If the pump of a vacuum lifter stops, a reserve vessel on each side of the frame keeps the cups evacuated, and this part is the vessel's body. It hangs beside a vertical frame face, in a room 150 mm out from the face and 120 mm high; 6 mm end plates close it, their outer faces 200 mm apart, and each backs a manifold 30 mm wide and 80 mm high whose middle lies 90 mm out from the face and 47 mm above the vessel's underside. It has to hold at least 1.8 litres at -80 kPa without leaking, in rain and stone dust, for 400 vessels a year.

A stock hollow section gives four sealed walls for one saw cut, where a folded sheet would add a long seam that could leak. I take 120 x 100 x 3 mm in S235, which welds readily to the end plates.

Cut to 188 mm, it leaves room for two 6 mm plates within 200 mm. Inside it measures 114 x 94 x 188 mm, which is 2.0 litres.

Vacuum presses the flat walls inward. For the widest, held at both edges, the stress is 0.08 x 114²/(2 x 3²) = 58 MPa, a quarter of the yield of 235 MPa.

With the 120 mm side standing out from the frame, the section reaches past the manifold, whose far edge is 105 mm out, and its 100 mm height covers the manifold's 80. The shell itself has no holes; the ports go in the end plates. It is powder coated after welding.

CAD program (build123d, mm):

```python
"""Tank shell. The origin is its middle, 60 mm out from the frame's face and 50 mm above the vessel's underside; X runs along the face, Z up."""

from build123d import *

TUBE_R = 6
TANK_W, TANK_H, TANK_L = 120, 100, 200
TANK_WALL = 3
TANK_END_T = 6


def box_tube(w, h, wall, r, start, end):
    """A hollow section along X."""
    with BuildSketch(Plane.YZ.offset(start)) as section:
        RectangleRounded(w, h, r)
        RectangleRounded(w - 2 * wall, h - 2 * wall, r - wall, mode=Mode.SUBTRACT)
    extrude(section.sketch, end - start)


with BuildPart() as shell:
    box_tube(TANK_W, TANK_H, TANK_WALL, TUBE_R, TANK_END_T - TANK_L / 2, TANK_L / 2 - TANK_END_T)

result = shell.part
```
